Expansion cards in a computer case have bracket tabs 0.86 mm thick that lie against a shelf behind the rear wall, and this part steadies the tabs and closes the window beside the shelf. Taking x from mid-width, y from the front wall and z from the table, the wall's outer face is at y 354.4; the shelf's face is at x -39.8 and reaches y 365.4; the window runs from x -53.8 to the shelf, z 16 to 164. Seven tabs lie at 20.32 mm pitch from z 25.6 to 147.5, each with a screw 9.2 mm above its centre whose head needs 7 mm, there is an M3 thread in the wall at x -61.8, z 90, and a cover's screw ear keeps everything right of x -72; 60,000 a year.

One small stamping can press on all seven tabs if it reaches between their screws. It is a plate of 0.6 mm galvanised steel, 24 x 152 mm, which lies on the wall and overlaps the window by 2 mm above and below. Seven teeth are bent outward from its edge, each 9 mm wide. The gap between neighbouring teeth is 11.3 mm, enough for a 7 mm screw head.

The teeth stand 0.86 mm from the shelf's face, the thickness of a tab. One M3 screw holds the plate through a 7 x 3.4 mm slot. The builder pushes the teeth against the tabs and then tightens it, so thicker or thinner tabs can be clamped, though in a mixed set the thickest take the pressure.

Between the teeth a narrow strip of the window stays open. A small progressive die makes the part, fed across its width.

CAD program (CadQuery, mm):

```python
"""Card clamp. Covers the shelf's window; its teeth bear on the 0.86 mm tabs of the card brackets."""

import cadquery as cq

DEPTH = 355
T, BEND_R = 0.6, 0.6  # sheet and inner bend radius
REAR_Y = DEPTH - T
TRAY_X = 72.6
STANDOFF = 6.35
BOARD_FACE = TRAY_X - STANDOFF - 1.57
DATUM_Z = 28.5
SLOT_PITCH = 20.32
SLOTS_Z = [DATUM_Z + 119 - k * SLOT_PITCH for k in range(7)]
SHELF_X, SHELF_W, SHELF_Z = BOARD_FACE - 104.5, 11, (18, 162)
CLAMP_SCREW = (SHELF_X - 22, sum(SHELF_Z) / 2)

x = SHELF_X - 0.86 - T / 2  # middle of the teeth's sheet

plate = (
    cq.Workplane("XZ", origin=(x - 16, REAR_Y + T, CLAMP_SCREW[1]))
    .rect(24, SHELF_Z[1] - SHELF_Z[0] + 8)
    .extrude(T)
    .edges("|Y")
    .fillet(2)
)

# Sheet with a square bend and round free corners
tooth = (
    cq.Workplane("XY", origin=(0, 0, -5))
    .moveTo(x - 8, REAR_Y)
    .hLineTo(x - T / 2 - BEND_R)
    .tangentArcPoint((BEND_R + T, BEND_R + T))
    .vLineTo(REAR_Y + SHELF_W)
    .hLine(-T)
    .vLineTo(REAR_Y + T + BEND_R)
    .tangentArcPoint((-BEND_R, -BEND_R))
    .hLineTo(x - 8)
    .close()
    .extrude(9)
    .faces(">Y")
    .edges("|X")
    .fillet(1.5)
)

clamp = plate
for z in SLOTS_Z:
    clamp = clamp.union(tooth.translate((0, 0, z)))

screw_slot = (
    cq.Workplane("XZ", origin=(CLAMP_SCREW[0], REAR_Y + T / 2, CLAMP_SCREW[1]))
    .slot2D(7, 3.4)
    .extrude(2, both=True)
)

result = clamp.cut(screw_slot)
```
